- First reduction pinion of a servo; the wheel that the motor drives must turn with it.
- Measured along its axis from the thrust face it stands on, z 0. Another gear, turning more slowly, rests on its upper end at z 3.9.
- Bearing: a fixed hardened pin, 2.002 to 2.008 mm.
- Motor-driven wheel: 1.2 mm wide, from z 0.1 to 1.3.
- Driven wheel: 48 teeth, module 0.3, 20 degrees, profile shift -0.4, 8.85 mm away, from z 2.2 to 3.5. The ratio is 48:11.
- At stall up to 0.108 N m, the motor's 22 mN m times 44:9, which is 65 N at the teeth. Speed is up to 7,050 rpm.
- From this pinion to the servo's arm the ratio is 56:1, the 48:11 included.
- Runs in grease. 5,000 a year.

Eleven teeth of module 0.3 have roots only 2.79 mm across, and a 2 mm pin must pass through them. The wall is the tight spot: with a 2.07 mm bore it is 0.36 mm.

The load isn't light for teeth this small. At stall, 65 N presses the flanks together at about 2,050 MPa; case-hardened steel bears some 1,500 MPa lastingly and 2,400 MPa briefly, so stall must stay short. The speed is high too. 16MnCr5 with a thin case gives hard flanks and a hard bore, and leaves a tough core in that wall. The teeth are shifted by +0.4 against undercut.

The bore isn't ground after hardening. It therefore has 0.02 mm in hand for the quench and keeps at least 0.04 mm of play. The 56:1 that follows makes this play small at the arm.

The teeth are hobbed over the full 3.9 mm. The lowest 1.3 mm are turned down to 3.5 mm and pressed into a toothed hole in the wheel, then welded. The remaining 2.6 mm cover the driven wheel's face.

CAD program (FreeCAD, mm):

```python
"""Pinion 1."""

import FreeCAD as App
import Part
from FreeCAD import Vector
from math import acos, cos, pi, radians, sin, tan

PRESSURE_ANGLE = 20
BACKLASH = 0.015


class Gear:
    def __init__(self, module, teeth, shift, backlash=BACKLASH):
        self.module = module
        self.teeth = teeth
        self.shift = shift
        self.backlash = backlash


PINION_1 = Gear(0.3, 11, 0.4)


def tip_d(gear):
    return gear.module * (gear.teeth + 2 + 2 * gear.shift)


def root_d(gear):
    return tip_d(gear) - 4.5 * gear.module


PINION_1_Z, PINION_1_L, WHEEL_1_Z, WHEEL_1_W = 23, 3.9, 23.1, 1.2


class Stub:
    def __init__(self, d, pilot, press, length):
        self.d = d
        self.pilot = pilot
        self.press = press
        self.length = length


STUB_1 = Stub(3.5, 3, 0.01, WHEEL_1_Z + WHEEL_1_W - PINION_1_Z)
LEAD_IN = 0.3
SMALL_LEAD_IN = 0.15
GEAR_1_BORE_D = 2.07  # too fine a bore to grind, so it has 0.02 in hand for the quench and keeps 0.04 of play at least


def polar(r, angle):
    return Vector(r * cos(angle), r * sin(angle), 0)


def half_tooth(gear, r, thinner=0):
    """Half the angle that an involute tooth spans at radius r."""
    angle, pitch_r = radians(PRESSURE_ANGLE), gear.module * gear.teeth / 2
    there = acos(min(1, pitch_r * cos(angle) / r))
    thickness = gear.module * (pi / 2 + 2 * gear.shift * tan(angle)) - gear.backlash - thinner
    return thickness / (2 * pitch_r) + tan(angle) - angle - tan(there) + there


def spline(points):
    curve = Part.BSplineCurve()
    curve.interpolate(points)
    return curve.toShape()


def teeth_plan(gear, outside=None):
    """Involute teeth with round roots, the first on +X."""
    tip, root, step = (outside or tip_d(gear)) / 2, root_d(gear) / 2, 2 * pi / gear.teeth
    foot = root + 0.22 * gear.module
    radii = [foot + (tip - foot) * k / 6 for k in range(7)]
    edges = []
    for k in range(gear.teeth):
        up, down = ([polar(r, k * step + side * half_tooth(gear, r)) for r in radii] for side in (-1, 1))
        edges.append(spline(up))
        edges.append(Part.Arc(up[-1], polar(tip, k * step), down[-1]).toShape())
        edges.append(spline(down[::-1]))
        next_foot = polar(foot, (k + 1) * step - half_tooth(gear, foot))
        edges.append(Part.Arc(down[0], polar(root, (k + 0.5) * step), next_foot).toShape())
    return Part.Face(Part.Wire(edges))


def turned(*points):
    """A half section, as (diameter, height) corners, ready to revolve about Z."""
    corners = [Vector(d / 2, 0, z) for d, z in points]
    return Part.Face(Part.makePolygon(corners + corners[:1]))


def funnel(x, d, z, way, size=LEAD_IN, y=0):
    """The lead-in of a hole whose mouth lies at height z and faces up (way 1) or down (-1)."""
    return Part.makeCone(d / 2 + size, d / 2, size, Vector(x, y, z), Vector(0, 0, -way))


def pinion_teeth(gear, length, stub):
    """A pinion whose lowest teeth are turned down to go into its wheel."""
    teeth = teeth_plan(gear).extrude(Vector(0, 0, length))
    section = turned((stub.d - 2 * SMALL_LEAD_IN, 0), (10, 0), (10, stub.length), (stub.d, stub.length), (stub.d, SMALL_LEAD_IN))
    return teeth.cut(section.revolve(Vector(0, 0, 0), Vector(0, 0, 1), 360))


gear = PINION_1
length = PINION_1_L
stub = STUB_1
bore = GEAR_1_BORE_D

pinion = pinion_teeth(gear, length, stub)
pinion = pinion.cut(Part.makeCylinder(bore / 2, length))
for z, way in ((0, -1), (length, 1)):
    pinion = pinion.cut(funnel(0, bore, z, way, SMALL_LEAD_IN))

result = pinion
Part.show(result)
```
